Two wire clamps of a 240 V, 16 A device sit in this end piece. Sizes run back from its face, outward from its inner seam, and sideways from its middle.

- Step to fill: 18 wide, 11.25 outward, 20.8 deep. The next piece forward presses just inside the seam, at face level.
- Housing sides: ribs 0.7 high along the seam, rearmost 13 mm, out to 8.25 sideways; rear lips 2.2 high from 8.2 outward. Nothing wider than 14.7 passes between the sides.
- Clamps: 4 either side, 4.1 outward. Screw head 5 across, top 1.6 deep, must stay captive. Cage 6.4 x 5, travel 2.8, with a 2.4 wide tail reaching 4.4 outward of the screw.
- Fixed tongues, 3 x 1.5, enter through the seam, front face 9.6 deep.
- Wires to 2.5 mm² enter from outside; a 12 mm finger reaches nothing live.
- V-0, 125 °C ball test.
- 300,000 a year.

Plastic that holds live clamps must pass the ball test at 125 °C, so the cover is polycarbonate V0, injection moulded.

The cage pockets open to the rear, where screw and cage drop in together. Each is 6.7 x 5.3 mm, 0.15 mm clear all round, so its walls stop the cage from turning. That leaves 1.3 mm of plastic between neighbours, and 1.0 mm at the rear, where draft widens them. A driver hole of 4.1 mm keeps the 5 mm head captive.

The wire mouth is 5.6 mm wide, too narrow for all but the finger's tip, and funnels down to 3.6 x 3.0 mm at the open cage. Windows in the inner wall have a lead-in for the tongues and carry them on their rear face.

A ledge reaches 2.3 mm past the seam for the next piece to hold down. Skirts beside it lie behind the side seams and lengthen the path to live metal. Grooves fit over the housing's ribs with 0.1 mm of play and tie its sides together; notches clear the lips.

The part in CadQuery (millimetres):

```python
"""Terminal cover."""

import cadquery as cq
from math import copysign, radians, tan

WIDTH, HEIGHT, DEPTH, NOSE = 18, 90, 65.5, 45
DRAFT, PLAY, RUN_PLAY = 0.5, 0.1, 0.2
SLOPE = tan(radians(DRAFT))
WALL, SIDE_WALL = 1.5, 1                        # the sides thicken toward the back with the core's draft
STEP_H, STEP_D = (HEIGHT - NOSE) / 4, 20.8      # one terminal step
LIP_AT, LIP_D = 8.2, 2.2                        # the lip on each step that keeps its cover from tipping out
KEY_X, KEY_H, KEY_L = 8.25, 0.7, 13             # keys along the steps, by which the covers keep the sides from spreading
LEAD = 0.3                                      # chamfer of edges that must find their way in assembly
FLOOR = -5.5
BACK = FLOOR - WALL                             # inner face of the back wall
CAP_IN = WALL - DEPTH                           # inner face of the cap
SEAM = CAP_IN + 0.8                             # where its rim meets the body
MOUTH_X = WIDTH / 2 - SIDE_WALL                         # inner face of the sides at the seam,
ROOT_X = MOUTH_X - PLAY - (BACK - SEAM) * SLOPE         # and at the back wall
POLE_PITCH, SCREW_Z, DRIVER_D = 8, 4.1, 4.1
SCALLOP_W, LAND_H, RAMP_FROM, RAMP_TO, EDGE_R = 5.4, 0.9, 6.7, 9.3, 0.4
MOUTH_W, MOUTH_FROM, MOUTH_TO = 5.6, 4.2, 15.6
SKIN, LEDGE, WINDOW_W = 1.2, 2.3, 3.6
CORING_X, CORING_W = 3.4, 5
KNEE_Z, KNEE_W, KNEE_FROM, KNEE_TO = STEP_H - 1.5, 5, 9.8, 15    # the funnel narrows early and keeps a finger off the cage
SKIRT_X = 6.1                                   # skirts behind the side seams: 5.5 mm from live metal to the outside
POLES_X, LEDGE_X = (-POLE_PITCH / 2, POLE_PITCH / 2), ROOT_X - PLAY
SHANK_L = 6
HEAD_H = 2
HEAD_Y = 1.6
CAGE_W = 6.4
CAGE_L = 5
CAGE_T = 1.25
CAGE_R = 0.65
CAGE_PLAY = 0.15
OPENING = 2.8
APRON_W = 2.4
TONGUE_T = 1.5
TIP_Y = HEAD_Y + HEAD_H + SHANK_L
TONGUE_BACK = TIP_Y + TONGUE_T
POCKET_W, POCKET_L = CAGE_W + 2 * CAGE_PLAY, CAGE_L + 2 * CAGE_PLAY
POCKET_END = SCREW_Z + POCKET_L / 2


def box(x, y, z):
    """A block between two values of each coordinate."""
    size = [abs(b - a) for a, b in (x, y, z)]
    return cq.Workplane("XY").box(*size).translate((sum(x) / 2, sum(y) / 2, sum(z) / 2))


def across(y):
    """A sketch plane (x, z) at this depth, facing the front."""
    return cq.Workplane("XZ", origin=(0, y, 0))


def cover_notches():
    """Room for the body's two lips."""
    left, right = [
        box((side * LEDGE_X, side * WIDTH), (STEP_D - LIP_D - RUN_PLAY, STEP_D), (LIP_AT - PLAY, 2 * STEP_H))
        for side in (-1, 1)
    ]
    return left.union(right)


def cover_block():
    """The cover's outside, with its scallops, notches, ledge, skirts and grooves."""
    block = (
        across(STEP_D)
        .center(0, STEP_H / 2 + PLAY / 4)
        .rect(WIDTH, STEP_H - PLAY / 2)
        .extrude(STEP_D + LAND_H, taper=DRAFT)
    )
    ramp = (
        cq.Workplane("YZ")
        .polyline([(-LAND_H, RAMP_FROM), (0, RAMP_TO), (0, STEP_H), (-LAND_H, STEP_H)])
        .close()
        .extrude(WIDTH, both=True)
    )
    block = block.cut(ramp)

    def rounded(edge):
        c = edge.Center()
        rim = c.y < PLAY and c.z > 1 and abs(c.x) > ROOT_X
        return rim or (c.z > STEP_H - 1 and c.y < STEP_D - 1)

    block = block.edges().filter(rounded).fillet(EDGE_R)
    scallops = (                                                        # scallops round the screws
        across(0)
        .pushPoints([(x, SCREW_Z + STEP_H / 2) for x in POLES_X])
        .slot2D(STEP_H + SCALLOP_W, SCALLOP_W, 90)
        .extrude(LAND_H)
    )
    block = block.cut(scallops).cut(cover_notches())
    block = block.union(box((-LEDGE_X, LEDGE_X), (0, SKIN), (-LEDGE, 1)))   # ledge that the next piece forward holds down
    for side in -1, 1:                                                  # skirts, and grooves for the body's keys
        block = block.union(box((side * SKIRT_X, side * LEDGE_X), (0, STEP_D), (-LEDGE, 1)))
        block = block.cut(
            box((side * LEDGE_X, side * (KEY_X + PLAY)), (STEP_D - KEY_L - LEAD, STEP_D), (0, KEY_H + PLAY))
        )
    return block


def passage(x, sections):
    """A flat-sided passage along z through rectangles (z, width, first y, last y)."""
    side_view = [(last, z) for z, _, _, last in sections] + [(first, z) for z, _, first, _ in reversed(sections)]
    front_view = [(x + w / 2, z) for z, w, _, _ in sections] + [(x - w / 2, z) for z, w, _, _ in reversed(sections)]
    room = cq.Workplane("YZ").polyline(side_view).close().extrude(WIDTH, both=True)
    return room.intersect(cq.Workplane("XZ").polyline(front_view).close().extrude(STEP_D, both=True))


def cover_funnel(x):
    """Leads the wire into the open cage."""
    return passage(x, [(POCKET_END, WINDOW_W, TONGUE_BACK - PLAY, TONGUE_BACK + OPENING + PLAY),
                       (KNEE_Z, KNEE_W, KNEE_FROM, KNEE_TO), (STEP_H, MOUTH_W, MOUTH_FROM, MOUTH_TO)])


def cover_window(x):
    """Lets the tongue in and carries it on its rear edge, then runs on to core out the wall under the funnel"""
    return passage(x, [(0, WINDOW_W + 2 * LEAD, SKIN, TONGUE_BACK + 1.5 * LEAD),
                       (1.5 * LEAD, WINDOW_W, SKIN + PLAY / 10, TONGUE_BACK + PLAY / 2),
                       (SCREW_Z, WINDOW_W - PLAY, SKIN + PLAY / 2, TONGUE_BACK),
                       (KNEE_Z - SKIN, WINDOW_W - 2 * PLAY, SKIN + PLAY, KNEE_FROM - SKIN),
                       (STEP_H - WALL, WINDOW_W - 3 * PLAY, SKIN + 1.5 * PLAY, MOUTH_FROM - 0.6)])


def recess(x, z, width, height, y, length, draft):
    """A rectangular recess, sized at its front end y, that widens toward the back."""
    growth = 2 * length * tan(radians(draft))
    return across(y + length).center(x, z).rect(width + growth, height + growth).extrude(length, taper=draft)


def cover_pocket(x):
    """Guides the cage and its apron, and is widened behind the funnel to keep the wall thin"""
    cage = recess(x, SCREW_Z, POCKET_W, POCKET_L, SKIN + PLAY, STEP_D, DRAFT)
    apron = recess(x, POCKET_END, APRON_W + 2 * RUN_PLAY, 2 * (CAGE_R + CAGE_T),
                   TONGUE_BACK, STEP_D - TONGUE_BACK, DRAFT)
    coring = recess(copysign(CORING_X, x), POCKET_END, CORING_W, 2 * (STEP_H - WALL - POCKET_END),
                    MOUTH_TO + SKIN, STEP_D / 4, 2 * DRAFT)
    return cage.union(apron).union(coring)


cover = cover_block()
for x in POLES_X:
    for hollow in cover_pocket, cover_funnel, cover_window:
        cover = cover.cut(hollow(x))
    # smaller than the screw's head, which stays captive
    cover = cover.cut(across(0).center(x, SCREW_Z).circle(DRIVER_D / 2).extrude(WALL, both=True))

result = cover
```
